- Two jobs on a vehicle wheel: clamp it to its shaft, and cover the open mouth of its hub against dirt and knocks.
- Datum: a flat shoulder inside the aluminium hub, at the bottom of a bore 65 mm wide and 45 mm deep. The shoulder surrounds a splined hole, 50 mm across the tips of its teeth and 60.5 mm across their roots. The hub is 92 mm across at its mouth.
- The shaft ends 1 mm below the shoulder, with an M20 thread 42 mm deep in its centre.
- One M20 screw, tightened to 300 Nm, clamps with about 75 kN. The force must reach the shoulder, not the hub's mouth.
- It turns with the wheel and may stand up to 25 mm out of the hub, screw included.
- 120 a year, for halls with dust and splashing water.

I make clamp and cover one solid piece, because a separate cover would need its own fixing.

A plug 64 mm across goes down the 65 mm bore to the shoulder. Above the mouth it widens to a head of 82 mm, which covers the bore and stays inside the hub's 92 mm. The plug is 45.5 mm long where the bore is 45 mm deep. That leaves the head 0.5 mm clear of the mouth, so all 75 kN goes to the shoulder.

Left empty, that gap would stop knocks and coarse dirt, but not fine dust or splashing water. So a bead of neutral-curing silicone sealant goes all round under the head before the cap is pushed in, and fills the 0.5 mm; the acetic kind attacks zinc. It stays soft and takes no real share of the force. The plug's end face stays free of it.

The whole cap is 53 mm high, so it stands 8 mm proud, and the screw's hexagon adds 12.5 mm. Through its 22 mm hole an M20 × 90 screw reaches 36 mm into the shaft. A 3 mm chamfer keeps the outer edge from catching.

It is turned from a sawn length of C45 bar and zinc plated.

The part in OpenSCAD (millimetres):

```openscad
// Hub cap.

$fn = 96;

CLEAR_20 = 22;
RIB_TOP = 131;
HUB_BORE = 65;
HUB_SHOULDER = 86;
HUB_CAP_D = 82;
HUB_CAP_H = 53;

under = RIB_TOP - HUB_SHOULDER + 0.5;  // silicone sealant fills the gap at the hub's mouth

// Half section of the cap, as (radius, z).
module outline() {
    bolt_r = CLEAR_20 / 2;
    spigot_r = (HUB_BORE - 1) / 2;
    cap_r = HUB_CAP_D / 2;
    polygon([
        [bolt_r, 0],
        [spigot_r - 1, 0],
        [spigot_r, 1],
        [spigot_r, under],
        [cap_r - 0.5, under],
        [cap_r, under + 0.5],
        [cap_r, HUB_CAP_H - 3],
        [cap_r - 3, HUB_CAP_H],
        [bolt_r, HUB_CAP_H]
    ]);
}

rotate_extrude() outline();
```
